The bare circuit board of a micro servo lies flat under the motor and angle sensor and is soldered to both, so that no wires are needed between them; it carries up to 1 A, and 300,000 are used a year. The space is 21.5 x 10.3 mm, with screw bosses of 1.3 mm radius at (±10.4, ±4.8) from its centre. At x = -6.2 the motor rests on the board with a 3 mm boss, 0.8 mm long, that must not stand out below, and two tabs of 0.9 x 0.2 mm at y = ±3.3; the sensor's three legs, 0.6 x 0.3 mm, come down at y = -3.5 and x = 3.6, 5.6 and 7.6.

Five metal legs fix where the board lies, so its outline can stay clear of the case. It is 20.4 x 9.6 mm, with a notch of 1.6 mm radius round each screw boss.

I use 0.8 mm FR4 with copper on both sides. That thickness equals the length of the motor's boss, which then ends flush in a 3.2 mm hole.

The tabs get round holes of 1.1 mm and the sensor's legs 0.9 mm. Round holes are simply drilled, and these pass the legs' diagonals of 0.92 and 0.67 mm with room for solder. Between neighbouring sensor holes 1.1 mm of board remains for their lands.

The half under the sensor has no other openings, which leaves it free for the electronics.

The part in CadQuery (millimetres):

```python
"""Control board. The bare board, notched round the screw bosses; the motor's rear boss and tabs and the potentiometer's legs pass through it."""

import cadquery as cq

SCREW_X = 10.4
SCREW_Y = 4.8
OUTPUT_X = 5.6
CENTRES = 6.1
PIN_X = OUTPUT_X - CENTRES
MOTOR_CENTRES = 5.7
MOTOR_X = PIN_X - MOTOR_CENTRES
MOTOR_TAB_Y = 3.3
POT_LUG_Y = -3.5  # beside the servo's three-wire lead, which is soldered on under the board and leaves along its middle
POT_LUG_PITCH = 2
BOARD_L = 20.4
BOARD_W = 9.6
BOARD_T = 0.8
BOARD_NOTCH_R = 1.6
BOARD_BOSS_D = 3.2
BOARD_TAB_D = 1.1
BOARD_LUG_D = 0.9


board = (
    cq.Workplane("XY")
    .box(BOARD_L, BOARD_W, BOARD_T, centered=(True, True, False))
    .faces(">Z")
    .workplane(origin=(0, 0, 0))
    .rarray(2 * SCREW_X, 2 * SCREW_Y, 2, 2)
    .hole(2 * BOARD_NOTCH_R)
    .pushPoints([(MOTOR_X, 0)])
    .hole(BOARD_BOSS_D)
    .pushPoints([(MOTOR_X, -MOTOR_TAB_Y), (MOTOR_X, MOTOR_TAB_Y)])
    .hole(BOARD_TAB_D)
    .pushPoints([(OUTPUT_X + i * POT_LUG_PITCH, POT_LUG_Y) for i in (-1, 0, 1)])
    .hole(BOARD_LUG_D)
)

result = board
```
